This part closes the top and back of a robot's base housing and carries all its connections; a separate 1.5 mm wall closes the other three sides and must lift off upwards without disturbing a cable. From the robot's axis on the base plate, the housing spans x −40 to 113 and y ±59 mm and is 164 mm high. The plate has M4 threads at x −27, 36.5 and 100, y 64, and nothing may pass y 68. Two posts 162.5 mm high, with M5 threads, stand at (−31, −51) and (102, −51). Nuts on the wall at x 113, y ±49.5 reach 3.5 mm inwards, and the screws in them 4.5 mm. The connections are M25 glands at (87, −14) and (57, 20), M12 air unions at (−20, 0) and (−20, 26), a 15-pole D-sub socket along y at (0, 0) and an M4 earth screw at (−32, 42). Dry hall, 400 a year.

If top and back are one piece, every cable stays on it while the wall comes off. I laser cut it from 1.5 mm DC01 and bend it twice: the top turns down into the back, which ends in an outward foot. The foot is 8.5 mm wide, so it stops at y 67.5, and has three 4.5 mm holes. They begin 1.25 mm from the bend, which would draw them oval, so I laser cut them at 3 mm and drill them to size from below after bending. The front corners rest on the posts, through 6 mm holes that forgive the bends' error.

The top is 149 mm long and 116 mm deep, which leaves 0.5 mm to the wall on its three sides. Two notches in its edge, 10 mm wide and 3 mm deep, let the wall's nuts and their screws pass as it rises, the screws with 0.5 mm to spare. Gland and union holes are 0.5 mm over their threads. The D-sub cut-out runs into a slot for its two screws, so one opening takes the whole socket. Powder coat protects the steel, with the earth point and the gland nuts' seats masked, since the cable screens end there.

The model, in FreeCAD:

```python
"""Box lid."""

import FreeCAD as App
import Part
from FreeCAD import Vector
from math import sqrt

CLEAR = {3: 3.4, 4: 4.5, 5: 5.5, 8: 9}
PANEL_PLAY = 0.5  # on the diameter of a cut hole that takes a fitting
PLATE_T = 15
BOX_X, BOX_W, BOX_H = (-40, 113), 118, 164
SHEET, BEND_R, SEAM = 1.5, 1.5, 0.5
FOOT_END, FOOT_HOLE, RELIEF = 6, 5, 1.5  # outward feet: short of each corner, to their M4 screws
FOOT = 8.5  # as wide as the screws' heads reach, which keeps it short of y 68
FOOT_X = (-27, 36.5, 100)
POSTS = [(-31, -51), (102, -51)]
POST_BORE = 6
LID_NOTCH = (3, 10)  # lets the wall's clinch nuts pass when the wall is lifted off
PANEL_SCREWS = (99, 66)
POWER_GLAND, SIGNAL_GLAND = (87, -14), (57, 20)
GLAND_D = 25  # M25 x 1.5
LID_UNIONS, LID_SOCKET, LID_EARTH = [(-20, 0), (-20, 26)], (0, 0), (-32, 42)
BULKHEAD = 12  # thread of the air unions
DSUB_CUTOUT, DSUB_SCREWS, DSUB_HOLE = (28.8, 11.4), 33.3, 3.1


def pair(x, y):
    return [(x, -y), (x, y)]


BOX_TOP = PLATE_T + BOX_H
BACK_FEET = [(x, BOX_W / 2 + FOOT_HOLE) for x in FOOT_X]


def holes(points, d, z):
    """Cutters for round holes through the sheet that has its underside at z."""
    return [Part.makeCylinder(d / 2, 3 * SHEET, Vector(x, y, z - SHEET)) for x, y in points]


def rounded_cutout(x, y, size_x, size_y, z):
    """Cutter for a rectangle with 1 mm corners, through the sheet that has its underside at z."""
    box = Part.makeBox(size_x, size_y, 3 * SHEET, Vector(x - size_x / 2, y - size_y / 2, z - SHEET))
    return box.makeFillet(1, [e for e in box.Edges if e.BoundBox.ZLength > SHEET])


def angle_section(heel, along, up, leg, upright):
    """A right-angled bend in sheet: its heel at the given point, one leg along each direction."""
    def at(u, v):
        return heel + along * u + up * v

    def line(a, b):
        return Part.LineSegment(at(*a), at(*b)).toShape()

    r = BEND_R + SHEET
    outer, inner = r - r / sqrt(2), r - BEND_R / sqrt(2)
    return Part.Face(Part.Wire([
        line((r, 0), (leg, 0)),
        line((leg, 0), (leg, SHEET)),
        line((leg, SHEET), (r, SHEET)),
        Part.Arc(at(r, SHEET), at(inner, inner), at(SHEET, r)).toShape(),
        line((SHEET, r), (SHEET, upright)),
        line((SHEET, upright), (0, upright)),
        line((0, upright), (0, r)),
        Part.Arc(at(0, r), at(outer, outer), at(r, 0)).toShape(),
    ]))


def box_foot(x, y, length):
    """An outward foot of the base box, under the middle (x, y) of the back wall's outer face."""
    heel = Vector(x - length / 2, y - SHEET, PLATE_T)
    section = angle_section(heel, Vector(0, 1, 0), Vector(0, 0, 1), FOOT + SHEET, BEND_R + SHEET + RELIEF)
    return section.extrude(Vector(length, 0, 0))


BOX_MID, BOX_L = sum(BOX_X) / 2, BOX_X[1] - BOX_X[0]


def socket_cutout(x, y, z):
    """The jack posts' holes open into it."""
    r, s = DSUB_HOLE / 2, DSUB_SCREWS / 2
    z0 = z - SHEET
    a, b = Vector(x + r, y - s, z0), Vector(x + r, y + s, z0)
    c, d = Vector(x - r, y + s, z0), Vector(x - r, y - s, z0)
    slot = Part.Wire([
        Part.LineSegment(a, b).toShape(),
        Part.Arc(b, Vector(x, y + s + r, z0), c).toShape(),
        Part.LineSegment(c, d).toShape(),
        Part.Arc(d, Vector(x, y - s - r, z0), a).toShape(),
    ])
    return [
        rounded_cutout(x, y, DSUB_CUTOUT[1], DSUB_CUTOUT[0], z),
        Part.Face(slot).extrude(Vector(0, 0, 3 * SHEET)),
    ]


def lid_openings():
    z = BOX_TOP - SHEET
    cut = holes([POWER_GLAND, SIGNAL_GLAND], GLAND_D + PANEL_PLAY, z)
    cut += holes(LID_UNIONS, BULKHEAD + PANEL_PLAY, z)
    cut += holes([LID_EARTH], CLEAR[4], z)
    cut += holes(POSTS, POST_BORE, z)
    for x, y in pair(BOX_X[1] - SHEET - SEAM, PANEL_SCREWS[0] / 2):
        cut.append(rounded_cutout(x, y, 2 * LID_NOTCH[0], LID_NOTCH[1], z))
    cut += socket_cutout(*LID_SOCKET, z)
    return cut


LID_L, LID_DEPTH = BOX_L - 2 * (SHEET + SEAM), BOX_W - SHEET - SEAM


def make_box_lid():
    """Top and back of the base box, with all its connections; it stands on its foot and two posts.
    z = 0 is under the base plate, 15 below the foot."""
    heel = Vector(BOX_MID - LID_L / 2, BOX_W / 2, BOX_TOP)
    section = angle_section(heel, Vector(0, -1, 0), Vector(0, 0, -1), LID_DEPTH, BOX_H)
    lid = section.extrude(Vector(LID_L, 0, 0))

    front = BOX_W / 2 - LID_DEPTH
    corners = [e for e in lid.Edges
               if abs(e.CenterOfMass.y - front) < 0.01 and abs(e.Length - SHEET) < 0.01]
    lid = lid.makeFillet(BEND_R, corners)

    gap = BOX_L - 2 * FOOT_END + 2 * RELIEF
    lid = lid.cut(Part.makeBox(gap, 4 * SHEET, BEND_R + SHEET + RELIEF,
                               Vector(BOX_MID - gap / 2, BOX_W / 2 - 2 * SHEET, PLATE_T)))
    lid = lid.fuse(box_foot(BOX_MID, BOX_W / 2, BOX_L - 2 * FOOT_END)).removeSplitter()

    # laser cut at 3, and drilled to this size after bending
    for cutter in holes(BACK_FEET, CLEAR[4], PLATE_T):
        lid = lid.cut(cutter)
    for cutter in lid_openings():
        lid = lid.cut(cutter)
    return lid.removeSplitter()


result = make_box_lid()
Part.show(result)
```
